Design the adapter between a servo motor and a strain wave reducer; each robot has two, so 2,400 a year. The reducer is 142 mm across, with a 110 mm centring bore in its face and twelve M5 holes on a 132 mm circle, the first at 15°. Six alternate screws hold the reducer alone: their heads, 8.5 mm across and 5 mm high, stand on its face and must stay tight when the motor comes off. The motor has a 70 mm pilot 3 mm high and four M5 holes on a 90 mm circle at 45°. Its shaft shoulder stands 21 mm from the mounting face and must end 4 mm beyond the reducer's face. The two centrings must be true to 0.025 mm. Grease must not escape at either face. A cable bracket needs two M4 threads on the motor's side, at (-49, ±33). Peak motor torque is 7.2 N m.

Concentricity decides the process: the 110 mm spigot and the 70 mm motor seat are turned in one set-up, from 6061-T6, and the holes are drilled afterwards. The shaft fixes the thickness, 21 - 4 = 17 mm.

The spigot is 2.5 mm high and 0.02 mm under the reducer's bore. Six of the twelve places are cut right through and open to the rim, so the flange lifts off past the reducer's own screw heads. The other six are clearance holes with 5.5 mm deep pockets for the flange's screws. The motor and the reducer can therefore be parted without disturbing the bearing.

A groove for a 2 mm O-ring lies in each face: 114 mm bore toward the reducer, between the spigot and the pockets, and 73 mm toward the motor, just outside its pilot. The motor and bracket threads are blind, 10 mm deep, so they open no path for grease.

CAD program (build123d, mm):

```python
"""Motor flange. z = 0 bears on the flexspline."""

import math
from build123d import *

PITCH = {3: 0.5, 4: 0.7, 5: 0.8, 6: 1, 8: 1.25, 10: 1.5}
TAP_DRILL = {3: 2.5, 4: 3.3, 5: 4.2, 6: 5, 8: 6.8, 10: 8.5}
CLEAR = {3: 3.4, 4: 4.5, 5: 5.5, 6: 6.6, 8: 9, 16: 17.5}
COUNTERBORE = {4: (8, 4.5), 5: (9.5, 5.5), 8: (15, 9)}
CLOSE_PLAY = 0.02
LEAD_IN = 0.5
THREAD = {3: 8, 4: 9, 6: 12, 8: 18}  # depth of blind threads
RED_D = 142
RED_OUT_D = 110
RED_PCD = 132
RED_SCREWS = 12
RED_FIRST = 15
FLANGE_T, FLANGE_SPIGOT, FLANGE_RING, MOTOR_RING = 17, 2.5, 114, 73  # motor flange; bores of its O-rings under the reducer and under the motor
RING_CORD = 2
GROOVE = (2.8, 1.5)
BRACKET_SCREWS, FLANGE_THREAD = [(-49, 33), (-49, -33)], 10
MOTOR = {1: (80, 70, 90, 5, 19, 45, 108, 0, 26), 2: (80, 70, 90, 5, 19, 45, 84, 0, 26), 3: (60, 50, 70, 4, 14, 21, 94, 30, 24), 4: (40, 30, 46, 4, 8, 25, 76, 27, 22)}
DOWN = (Align.CENTER, Align.CENTER, Align.MAX)


def sin(a):
    return math.sin(math.radians(a))


def cos(a):
    return math.cos(math.radians(a))


def circle_of(pcd, count, start=0, x=0):
    """The places of a bolt circle."""
    return [(x + pcd / 2 * cos(start + 360 * k / count), pcd / 2 * sin(start + 360 * k / count)) for k in range(count)]


def on(plane, places):
    """Locations on a plane, or at a height."""
    plane = plane if isinstance(plane, Plane) else Plane.XY.offset(plane)
    return [plane.location * Pos(*p) for p in places]


def underside(z):
    """The plane at z that looks down; its y is the piece's -y."""
    return Plane((0, 0, z), (1, 0, 0), (0, 0, -1))


def bore(places, d, depth):
    """Flat-bottomed holes, each down the -z of its place."""
    with Locations(*places):
        Cylinder(d / 2, depth, align=DOWN, mode=Mode.SUBTRACT)


def tapped(places, d, depth=None, through=False):
    """Threads at the major diameter; a blind one is drilled three pitches deeper."""
    depth = depth or THREAD[d]
    bore(places, d, depth)
    if not through:
        bore(places, TAP_DRILL[d], depth + 3 * PITCH[d])


def turned(profile):
    """A solid of revolution about z from its half section: radius, z."""
    return Solid.revolve(Face(Wire.make_polygon([(r, 0, z) for r, z in profile])), 360, Axis.Z)


def ring_groove(place, ring):
    """The face groove for an O-ring of that bore."""
    inner, outer = (ring + RING_CORD - GROOVE[0]) / 2, (ring + RING_CORD + GROOVE[0]) / 2
    add(place * turned([(inner, 0), (outer, 0), (outer, -GROOVE[1]), (inner, -GROOVE[1])]), mode=Mode.SUBTRACT)


RED_HOLES = circle_of(RED_PCD, RED_SCREWS, RED_FIRST)
FLANGE_HOLES, KEEPER_HOLES = RED_HOLES[::2], RED_HOLES[1::2]  # every other screw holds the reducer alone, and stays in when the flange comes off


def motor_holes(n):
    return circle_of(MOTOR[n][2], 4, 45)


def head_pockets(places):
    """Pockets for M5 heads, open to the flange's rim."""
    with BuildSketch() as pockets:
        with Locations(*[Pos(x, y) * Rot(0, 0, math.degrees(math.atan2(y, x))) * Pos(COUNTERBORE[5][0] / 2, 0) for x, y in places]):
            SlotCenterToCenter(COUNTERBORE[5][0], COUNTERBORE[5][0])
    return pockets.sketch


spigot, hole, c = (RED_OUT_D - CLOSE_PLAY) / 2, MOTOR[1][1] / 2, LEAD_IN
with BuildPart() as flange:
    with BuildSketch(Plane.XZ):
        Polygon((hole + c, -FLANGE_T), (RED_D / 2 - c, -FLANGE_T), (RED_D / 2, c - FLANGE_T), (RED_D / 2, 0), (spigot, 0), (spigot, FLANGE_SPIGOT - c),
                (spigot - c, FLANGE_SPIGOT), (hole, FLANGE_SPIGOT), (hole, c - FLANGE_T), align=None)
    revolve(axis=Axis.Z)
    ring_groove(Location(), FLANGE_RING)
    ring_groove(underside(-FLANGE_T).location, MOTOR_RING)
    extrude(Pos(0, 0, -FLANGE_T) * head_pockets(FLANGE_HOLES), amount=COUNTERBORE[5][1], mode=Mode.SUBTRACT)
    extrude(head_pockets(KEEPER_HOLES), amount=-FLANGE_T, mode=Mode.SUBTRACT)
    bore(on(0, FLANGE_HOLES), CLEAR[5], FLANGE_T)
    tapped(on(underside(-FLANGE_T), motor_holes(1)), 5, FLANGE_THREAD)
    tapped(on(underside(-FLANGE_T), BRACKET_SCREWS), 4, FLANGE_THREAD)

result = flange.part
```
